This block carries a band saw's idler axle and is drawn along by a screw to tension the band.

Datum: the axle's centre, x toward the other wheel; depth backward from the plate that the block slides on.

- Travel 28 mm between two rails. Their side walls are 124.2 mm apart, and their lips hold the block down at depth 14.1 and close in to 100 mm.
- Axle: 50 mm, with a 94 mm flange seated on the block's back at depth 45. Four M10 screws on a 74 mm circle, at 45 degrees, hold the flange. Four M10 set screws in the flange, on the same circle midway between them, push on the block's back. The axle must be able to tilt slightly, to set the band's track.
- Screw: M20, on the centre line at depth 23, entering from the -x side. It turns in a barrel nut, 40 mm in diameter and 44 mm long, that stands parallel to the axle at x = -80. The tip reaches up to 37 mm past the nut's centre.
- Band pull: 11 kN toward +x, 50 mm in front of the face that the block slides on.
- Greased; coolant mist. 300 a year.

The pull acts in front of the plate and the screw behind it, so the block is also twisted: 11 kN x 73 mm = 0.8 kN m. A long block resists this with small forces. At 185 mm long, the plate and rail lips carry roughly 4 to 5 kN at its ends.

It is milled from C45 flat bar, which wears well on the rails. The body is 96 mm wide, with flanges 124 mm wide and 14 mm thick at the front. That leaves 0.1 mm of play at each side wall and under the lips.

The axle's bore is 50 mm for only the first 8 mm behind the plate and 52 mm beyond. The axle rocks on this short land when its flange screws are adjusted.

The nut's bore leaves a 15 mm wall at the end, which takes the whole pull. As a 40 mm beam, with the screw's hole taken out, it sees about 64 N/mm². The 22 mm screw hole runs 78 mm deep and clears the tip by 6 mm.

The part in OpenSCAD (millimetres):

```openscad
// Tension slide. The origin is on the axle's centre line, 50 in front of the face that the block slides on.
// z points forward: the brief's depth d is at z = -50 - d.

$fn = 96;

PLATE_W0 = -50;
TENSION_W = -73;
TENSION_HOLE_D = 22;  // clearance for M20
TENSION_NUT_X = -80;
TENSION_NUT_D = 40;
TENSION_HOLE_L = 78;
AXLE_D = 50;
AXLE_LAND = 8;
AXLE_PCD = 74;
AXLE_SCREW_D = 10;
AXLE_SCREW_PITCH = 1.5;
AXLE_SCREW_L = 20;

SLIDE_XS = [-115, 70];
SLIDE_BACK = -95;
SLIDE_LIP = -64;
SLIDE_WIDTHS = [96, 124];

eps = 0.01;

function core_drill(d, pitch) = round((d - pitch + 0.01) * 10) / 10;

module block(xs, width, zs) {
    translate([xs[0], -width / 2, zs[0]])
        cube([xs[1] - xs[0], width, zs[1] - zs[0]]);
}

// Vertical hole, open at the back of the slide.
module back_hole(d, end) {
    translate([0, 0, SLIDE_BACK - eps])
        cylinder(d = d, h = end - SLIDE_BACK + eps);
}

// Blind thread of length l; the core drill goes three pitches further.
module tapped(d, pitch, l) {
    back_hole(d, SLIDE_BACK + l);
    back_hole(core_drill(d, pitch), SLIDE_BACK + l + 3 * pitch);
}

module slide() {
    difference() {
        union() {
            block(SLIDE_XS, SLIDE_WIDTHS[0], [SLIDE_BACK, PLATE_W0]);
            block(SLIDE_XS, SLIDE_WIDTHS[1], [SLIDE_LIP, PLATE_W0]);
        }

        // Axle, with a land at the plate
        back_hole(AXLE_D, PLATE_W0 + eps);
        back_hole(AXLE_D + 2, PLATE_W0 - AXLE_LAND);

        // Axle screws
        for (a = [45 : 90 : 315])
            rotate([0, 0, a])
                translate([AXLE_PCD / 2, 0, 0])
                    tapped(AXLE_SCREW_D, AXLE_SCREW_PITCH, AXLE_SCREW_L);

        // Tension nut and its screw
        translate([TENSION_NUT_X, 0, 0])
            back_hole(TENSION_NUT_D, PLATE_W0 + eps);
        translate([SLIDE_XS[0] - eps, 0, TENSION_W])
            rotate([0, 90, 0])
                cylinder(d = TENSION_HOLE_D, h = TENSION_HOLE_L + eps);
    }
}

slide();
```
